The floor of a folding quadcopter's frame is needed 1,000 times a year; positions run from the rotors' centre, x left, y aft, in mm. M4 arm pivots stand at (±27, -194.5) and (±86, -95), M4 locks at (±60.6, -199.5), (±104, -66.2) and, folded, (±85.8, -61), arm stops at (±35.5, -173.5) M3, (±6.8, -200.9) M4 and (±67.2, -107.5) M4; M3 screws take leg sockets in 22 x 36 patterns about (±61.9, -80), tray posts at (0, -196), (±48, -112), (±31, 60) and a board on a 45 square about (0, -58), and 2.9 mm tapping screws take five walls at radius 67 mid-wall and 68.5 at ±34°, with 1.8 pips at 69.3, ±17°, centred on (0, 5) facing 10°, 90°, 170° and on (±30, -92) facing -63°, -117°. Each rotor lifts 20 N up to 380 from its pivot, each skid pushes up 170 N, 78 outboard of its socket, a 20 x 10 battery plug passes a snap bushing for a 25 mm hole at (-44, -6), and a gimbal's two leads pass one for a 16 mm hole at (0, -131).

Everything that lands or lifts the aircraft pulls on this plate, so it is 1.9 mm aluminium 6061-T6. Bending stiffness goes with thickness cubed: a 1.5 mm sheet would have only half of it.

It stays flat, about 293 x 234 mm, and is laser-cut, which needs no die at 1,000 a year. The outline follows the walls round the tail and widens forward to reach the arm locks. The arm pivots and locks are drilled in a jig rather than lasered, because each bolt also passes a tube and the plate above; pivots are 4.1 mm for a close fit and locks 4.2 mm, so that a hand-fitted bolt drops in.

A 25 mm hole takes a bushing that the battery plug passes, and two slots aft of it hold a cable tie against a pull on the leads. Small 2 mm holes locate each wall before its screws go in.

The part in build123d (millimetres):

```python
"""Bottom plate."""

import functools
import math
from build123d import *

ARM_Z, ARM_D = 187, 30
FRONT_PIVOT = (27, -194.5)
FRONT_HEADING = -8.5
FRONT_FOLD = -81.5
REAR_PIVOT = (86, -95)
REAR_HEADING = 58
REAR_FOLD = 32.3
LOCK_PITCH = 34
LOCK_HOLE_D = 4.2
INSERT_W = 11
SPACER_D, FOLD_STOP_ALONG = 6, 21  # spacers that the front inserts' tails come to when folded
OPEN_STOP_D, OPEN_STOP_H, OPEN_STOP_ALONG = 8, 4, (19, 19, 20.5, 20.5)  # low steel stops, one an arm, that the tails come to when opened
M3_CLEAR = 3.4
M4_FIT = 4.1
DRAFT, LEAST_DRAFT = 1, 0.6
SLOPE, LEAST_SLOPE = (math.tan(math.radians(angle)) for angle in (DRAFT, LEAST_DRAFT))
FLOOR_T = 1.9
DECK_Z = ARM_Z - ARM_D / 2
BELLY_Z = DECK_Z - FLOOR_T
TAIL_Y, TAIL_R, TAIL_END = 5, 72, -28
PLATE_CORNERS = [(118, -63, 4), (96, -128, 6), (62, -164, 8), (93, -178, 4), (80, -216, 6)]  # x, y, radius
PLATE_NOSE_Y, WAIST_R = -207, 10
TAIL_HOLE_Y, TAIL_HOLE_D = 12, 25
LEAD_HOLE, LEAD_HOLE_D, MAIN_HOLE = (0, -131), 16, (-44, -6)  # for the gimbal's and the battery's leads
TIE_AT = (-46, 34)
TIE_SLOT = (2, 4)
MAIN_LEAD_D = 4.5
WALL_BOSS_R = (67, 68.5)
WALL_HALF_ANGLE = 34
PIP_R = 69.3
PIP_HOLE_D = 2
TAIL_WALL_STEP, FRONT_WALL_CENTRE, FRONT_WALL_FACING = 80, (30, -92), -63
SKID_X = 140
CAP_D = 20
SKID_Z = CAP_D / 2
LEG_Y = -80
LEG_LEAN = 26
LEG_SPAN = (BELLY_Z - SKID_Z) / math.cos(math.radians(LEG_LEAN))
SOCKET_X = SKID_X - LEG_SPAN * math.sin(math.radians(LEG_LEAN))
SOCKET_SCREWS = (22, 36)
TRAY_POSTS = [(0, -196), (48, -112), (-48, -112), (31, 60), (-31, 60)]
BOARD_Y = -58
BOARD_HOLES = 45


def polar(r, angle, centre=(0, 0)):
    return centre[0] + r * math.cos(math.radians(angle)), centre[1] + r * math.sin(math.radians(angle))


def arm_at(side, pivot, heading):
    return Location((side * pivot[0], pivot[1], ARM_Z), (0, 0, heading if side > 0 else 180 - heading))


def xy(place):
    return place.position.X, place.position.Y


SIDES = (-1, 1, 1, -1)
ARMS = [arm_at(s, FRONT_PIVOT, FRONT_HEADING) for s in SIDES[:2]] + [arm_at(s, REAR_PIVOT, REAR_HEADING) for s in SIDES[2:]]
FOLDS = [s * fold for s, fold in zip(SIDES, (FRONT_FOLD, FRONT_FOLD, REAR_FOLD, REAR_FOLD))]
LOCKS = [arm * Pos(LOCK_PITCH, 0, 0) for arm in ARMS]
FOLDED_LOCKS = [arm * Rot(0, 0, fold) * Pos(LOCK_PITCH, 0, 0) for arm, fold in zip(ARMS[2:], FOLDS[2:])]
ARM_HOLES = [(M4_FIT, [xy(arm) for arm in ARMS]), (LOCK_HOLE_D, [xy(lock) for lock in LOCKS + FOLDED_LOCKS])]  # in both plates
WALLS = [Location((0, TAIL_Y, DECK_Z), (0, 0, 90 + k * TAIL_WALL_STEP)) for k in (-1, 0, 1)] + [
    Location((s * FRONT_WALL_CENTRE[0], FRONT_WALL_CENTRE[1], DECK_Z), (0, 0, -90 + s * (90 + FRONT_WALL_FACING))) for s in (1, -1)]
WALL_BOSSES = [polar(WALL_BOSS_R[abs(k)], k * WALL_HALF_ANGLE) for k in (-1, 0, 1)]
WALL_SCREWS = [xy(wall * Pos(*boss)) for wall in WALLS for boss in WALL_BOSSES]
WALL_PIPS = [polar(PIP_R, k * WALL_HALF_ANGLE / 2) for k in (-1, 1)]
FOLD_STOPS = [(s * (FRONT_PIVOT[0] + (INSERT_W + SPACER_D) / 2), FRONT_PIVOT[1] + FOLD_STOP_ALONG) for s in SIDES[:2]]
OPEN_STOP_ASIDE = (INSERT_W + OPEN_STOP_D) / 2 - SLOPE * (ARM_D / 2 - OPEN_STOP_H)
OPEN_STOPS = [xy(arm * Pos(-along, math.copysign(OPEN_STOP_ASIDE, fold), 0)) for arm, along, fold in zip(ARMS, OPEN_STOP_ALONG, FOLDS)]
STOP_HOLES = (M4_FIT, OPEN_STOPS)  # in the bottom plate
FLANGE_SCREWS = [(a * SOCKET_SCREWS[0] / 2, b * SOCKET_SCREWS[1] / 2) for a in (1, -1) for b in (1, -1)]
LEG_SCREWS = [(s * SOCKET_X + x, LEG_Y + y) for s in (1, -1) for x, y in FLANGE_SCREWS]
BOARD_SCREWS = [(a * BOARD_HOLES / 2, b * BOARD_HOLES / 2) for a in (1, -1) for b in (1, -1)]
STANDOFFS = [(x, BOARD_Y + y) for x, y in BOARD_SCREWS]


def both_sides(corners):
    return [*corners, *((-x, y, r) for x, y, r in corners[::-1])]


def round_corners(sketch, corners):
    for x, y, r in corners:
        fillet(sketch.vertices().sort_by_distance((x, y, 0))[0], r)


@functools.cache
def plate_outline():
    waist = polar(TAIL_R, TAIL_END, (0, TAIL_Y))
    corners = [(*waist, WAIST_R), *PLATE_CORNERS]
    with BuildSketch(mode=Mode.PRIVATE) as outline:
        with BuildLine():
            Polyline(*(c[:2] for c in corners), (0, PLATE_NOSE_Y), *((-x, y) for x, y, _ in corners[::-1]))
            ThreePointArc((-waist[0], waist[1]), (0, TAIL_Y + TAIL_R), waist)
        make_face()
        round_corners(outline, [*both_sides(corners), (0, PLATE_NOSE_Y, 3 * WAIST_R)])
    return outline.sketch


def frame_plate(thickness, holes):
    """Both plates share their outline, the tail hole, the wall screws, and the arms' pivot and lock holes."""
    with BuildPart(mode=Mode.PRIVATE) as plate:
        extrude(plate_outline(), thickness, dir=(0, 0, 1))
        for d, places in [(TAIL_HOLE_D, [(0, TAIL_HOLE_Y)]), (M3_CLEAR, WALL_SCREWS + FOLD_STOPS), *ARM_HOLES, *holes]:
            with Locations(*places):
                Hole(d / 2)
    return plate.part


with BuildPart() as plate:
    add(frame_plate(FLOOR_T, [(M3_CLEAR, [*LEG_SCREWS, *TRAY_POSTS, *STANDOFFS]), STOP_HOLES, (LEAD_HOLE_D, [LEAD_HOLE]), (TAIL_HOLE_D, [MAIN_HOLE]),
                              (PIP_HOLE_D, [xy(wall * Pos(*pip)) for wall in WALLS for pip in WALL_PIPS])]))
    with BuildSketch():
        with Locations(TIE_AT):
            with GridLocations(2 * MAIN_LEAD_D + TIE_SLOT[0], 0, 2, 1):
                RectangleRounded(*TIE_SLOT, 0.5)
    extrude(amount=FLOOR_T, mode=Mode.SUBTRACT)

result = plate.part
```
